We need the uppermost bearing for the pinion of an air actuator. Take the housing's top face as datum. The housing bore is 25 mm, with a short lead-in that opens to 26.1 mm at the face. The pinion's journal is 21.9 mm and makes quarter turns; it starts to taper 0.65 mm below the face. An O-ring fills the space from 6 to 8.5 mm down, and the bearing shuts it in. A steel washer, 20 x 28 mm, turns with the pinion with its underside 1.5 mm above the face.

Air at 8 bar pulls that washer down with 700 N. A hard stop puts about 6.7 kN sideways on this bearing and a second one below the O-ring; by seated length, this one takes 3.7 kN. It is greased once, and the top is exposed to weather. The housing is anodised aluminium. Plan for 5,000 a year.

This bearing guides the pinion, carries its washer and closes the O-ring's groove, so it is a flanged bush. Acetal slides well on steel with one greasing and, unlike bronze, sets up no corrosion against the aluminium housing outdoors. It is turned from tube.

The sleeve is 6 mm long and ends at the O-ring. It is turned 0.08 mm too large for the 25 mm bore, to hold by its press fit. Pressing closes the inside by as much, so that starts at 22.08 mm and ends at 22, 0.1 mm over the journal. A small chamfer leads the sleeve in.

Sideways, 3.7 kN on 5.3 x 21.9 mm is about 32 MPa at a hard stop; wear under that needs a life test. The flange is 1.5 mm thick and 29 mm across, and backs the washer to its rim. Between lead-in and rim, 700 N on 81 mm² is about 9 MPa.

The part in FreeCAD (millimetres):

```python
"""Top bearing, upside down: z = 0 is the housing's top face, and z grows down into the bore."""

import FreeCAD as App
import Part
from FreeCAD import Vector

HIGH_D = 22
ROOF_D = 30
BUSH_D = 25
BUSH_H = 6
BUSH_LIP = 1.5


def turned(points):
    """Revolves (radius, place along the axis) points."""
    outline = [Vector(r, 0, z) for r, z in points]
    half = Part.Face(Part.makePolygon(outline + outline[:1]))
    return half.revolve(Vector(0, 0, 0), Vector(0, 0, 1), 360)


BUSH_TIGHT = 0.08  # a bush's bore closes by as much when it is pressed in
TOP_BUSH = (BUSH_H, BUSH_LIP)  # lengths of sleeve and flange; the sleeve ends at the O-ring


def bush_skin(sleeve):
    r = (BUSH_D + BUSH_TIGHT) / 2
    return [(r - 0.25, sleeve), (r, sleeve - 0.4), (r, 0), (ROOF_D / 2 - 0.5, 0)]


def flanged_bush(sleeve, flange):
    bore = (HIGH_D + BUSH_TIGHT) / 2
    return turned(bush_skin(sleeve) + [(ROOF_D / 2 - 0.5, -flange), (bore, -flange), (bore, sleeve)])


result = flanged_bush(*TOP_BUSH)
Part.show(result)
```
